- Clamps the mains conductor of one pole in a 32 A, 400 V wall charger and feeds a spring contact. Five per charger, 500,000 a year.
- Datum: middle of the lower edge at the wire end; y along the wire, z out from the wall.
- Conductors: one of up to 16 mm² or two of 10 mm² (4.1 mm thick each), stripped 12 mm, arriving along y through a mouth that reaches z 11.
- Clamp screw: M8 × 1 with a ball nose of R4, axis at y 7, driven toward the wall with 5 Nm.
- Spring contact: foot 10 mm wide and 0.8 mm thick, seated at y 22 and centred on z 10, with an M3 × 6 screw. It must not twist.
- Room between plastic walls: 11.4 wide, 23.4 long, 17.5 high.
- Poles are 17.5 mm apart; a 4 kV impulse asks for 3 mm of air.
- Damp outdoor air, −30 to +40 °C.

One block has to be both wire clamp and contact seat. I saw it 23 mm long from 11.1 × 17.5 mm brass bar, so four faces come finished; then it is grooved, drilled, tapped and tinned.

- **Wire bore:** 8.5 mm takes two 4.1 mm conductors side by side. It is 12.5 mm deep for the 12 mm strip.
- **Clamping:** 5 Nm gives about 5 / (0.2 × 0.008) = 3.1 kN. The 1.3 mm walls beside the bore carry it at an average of 3,100 / (2 × 1.3 × 12.5) = 95 MPa; drawn brass yields above 200.
- **Thread:** 6.5 mm of metal above the bore holds six turns of M8 × 1. The tapping drill ends in the open bore, which gives the tap room.
- **Contact seat:** a groove 10.1 mm wide and 1 mm deep stops the foot from turning.
- **Current:** about 79 mm² is left beside the screw hole, so 32 A means 0.4 A/mm².
- **Insulation:** neighbours stand 17.5 − 11.1 = 6.4 mm apart.

The part in FreeCAD (millimetres):

```python
"""Terminal. For one conductor of 1.5 to 16 mm2, or two of 10"""

import FreeCAD as App
import Part
from FreeCAD import Vector

TERMINAL_W, TERMINAL_L, TERMINAL_H = 11.112, 23, 17.462  # bar 7/16 x 11/16 inch
WIRE_D, WIRE_Z, WIRE_DEPTH = 8.5, 6.75, 12.5
CLAMP_Y = 7
CLAMP_D = 8
CLAMP_PITCH = 1
CLAMP_DEPTH = 12
CLIP_Y, CLIP_Z, CLIP_PLAY, CLIP_HOLE_DEPTH = 22, 10, 0.1, 6.5
CLIP_W = 10


def drill(d, depth, start, direction):
    """A drilled hole with its point, from start along direction."""
    hole = Part.makeCylinder(d / 2, depth, start, direction)
    point = Part.makeCone(d / 2, 0, 0.3 * d, start + direction * depth, direction)
    return hole.fuse(point)


terminal = Part.makeBox(TERMINAL_W, TERMINAL_L, TERMINAL_H, Vector(-TERMINAL_W / 2, 0, 0))

terminal = terminal.cut(drill(WIRE_D, WIRE_DEPTH, Vector(0, 0, WIRE_Z), Vector(0, 1, 0)))

# M8 x 1, open into the wire's bore
clamp = Vector(0, CLAMP_Y, TERMINAL_H)
down = Vector(0, 0, -1)
terminal = terminal.cut(drill(CLAMP_D - CLAMP_PITCH, CLAMP_DEPTH, clamp, down))
terminal = terminal.cut(Part.makeCylinder(CLAMP_D / 2, CLAMP_DEPTH - 1.5, clamp, down))

# M3, in a groove that squares the receptacle
clip = Vector(0, CLIP_Y, CLIP_Z)
inward = Vector(0, -1, 0)
groove_w = CLIP_W + CLIP_PLAY
terminal = terminal.cut(Part.makeBox(TERMINAL_W, TERMINAL_L - CLIP_Y, groove_w,
                                     Vector(-TERMINAL_W / 2, CLIP_Y, CLIP_Z - groove_w / 2)))
terminal = terminal.cut(drill(2.5, CLIP_HOLE_DEPTH, clip, inward))
terminal = terminal.cut(Part.makeCylinder(1.5, CLIP_HOLE_DEPTH - 1, clip, inward))

result = terminal.removeSplitter()
Part.show(result)
```
